Where an 18 mm rubber-sheathed tether leaves its metal termination, the edge would chafe it. The termination is a hollow cone; please design the part that closes its small end and guides the tether out.

Datum: the cone's end face, 29 mm in diameter. Inside it is an M24 x 1.5 thread, 14 mm deep. Potting resin fills the cone from 13 mm inward and must not be pressed on. The resin and the taper carry the full 2.9 kN lifting pull, so your part sees only the tether's side load as it swings.

It must go on and come off with a spanner on deck, and should add no more than 15 mm to the length. Permanently in sea water, beside 316 stainless. Ten a year.

It is a hollow threaded plug with a hexagon head, turned from 28 mm hexagon bar so that the spanner flats come with the stock. 316 matches the cone and avoids a galvanic pair in the thread. But 316 tends to seize on 316 when dry, and a plain thread could work loose as the tether swings. So the thread is set with medium threadlocker: it lubricates on the way in, then holds, and still gives way to a spanner. Each time the part goes back on, the threads must be clean and dry, and the threadlocker fresh and left to cure before the dive.

The stem goes 12 mm in, which leaves 1 mm to the resin, and the head seats on the cone's face instead. M24 x 1.5 over 8 mm is ample when the pull doesn't pass through it. An undercut below the head lets it seat fully.

The bore is 18.5 mm, 0.25 mm clear of the sheath all round. Over the last 8 mm it opens in a bell mouth to 24.6 mm, which lets the tether lean on a widening surface rather than an edge. Three straight cones would miss that: they leave ridges between them, and at the rim the surface turns by 51° in a sharp corner. So the bell is a 14 mm radius, which turns outward by 32° and runs into a 1 mm round at the end face, all polished. The head is 11 mm high, and its outer corners are turned away towards the tether.

The bell only spares the sheath. It is too short to limit how sharply the tether bends.

The part in FreeCAD (millimetres):

```python
"""Cone nut."""

import math

import FreeCAD as App
import Part
from FreeCAD import Vector


def outline(points):
    """A face in the XZ plane through (x, z) or (x, z, corner radius)."""
    corners = [Vector(p[0], 0, p[1]) for p in points]
    starts, ends, arcs = [], [], []
    for i, p in enumerate(points):
        corner = corners[i]
        if len(p) > 2:
            radius = p[2]
            back = (corners[i - 1] - corner).normalize()
            ahead = (corners[(i + 1) % len(points)] - corner).normalize()
            half = back.getAngle(ahead) / 2
            setback = radius / math.tan(half)
            inward = (back + ahead).normalize()
            start = corner + back * setback
            middle = corner + inward * (radius / math.sin(half) - radius)
            end = corner + ahead * setback
            arcs.append(Part.Arc(start, middle, end).toShape())
        else:
            start = end = corner
            arcs.append(None)
        starts.append(start)
        ends.append(end)

    edges = []
    for i, arc in enumerate(arcs):
        if arc:
            edges.append(arc)
        edges.append(Part.LineSegment(ends[i], starts[(i + 1) % len(points)]).toShape())
    return Part.Face(Part.Wire(edges))


def turned(profile):
    """A body of revolution through (radius, z)."""
    return outline(profile).revolve(Vector(0, 0, 0), Vector(0, 0, 1), 360)


TETHER_D = 18
NUT_THREAD = 24  # set with medium threadlocker
CONE_NUT_AF, CONE_NUT_T, CONE_NUT_BORE = 28, 11, TETHER_D + 0.5
CONE_NUT_PROFILE = [(CONE_NUT_BORE / 2, -12), (11, -12), (NUT_THREAD / 2, -11), (NUT_THREAD / 2, -3), (10.9, -3), (10.9, 0), (16.2, 0), (16.2, CONE_NUT_T - 3.7), (12.5, CONE_NUT_T),
                    (11.75, CONE_NUT_T, 1), (CONE_NUT_BORE / 2, CONE_NUT_T - 4, 14)]  # a round, polished bell mouth spares the sheath

corner_radius = CONE_NUT_AF / 2 / math.cos(math.radians(30))
hexagon = [Vector(corner_radius * math.cos(math.radians(60 * i)),
                  corner_radius * math.sin(math.radians(60 * i)), -20) for i in range(6)]
hex_bar = Part.Face(Part.makePolygon(hexagon + hexagon[:1])).extrude(Vector(0, 0, 40))

result = turned(CONE_NUT_PROFILE).common(hex_bar)
Part.show(result)
```
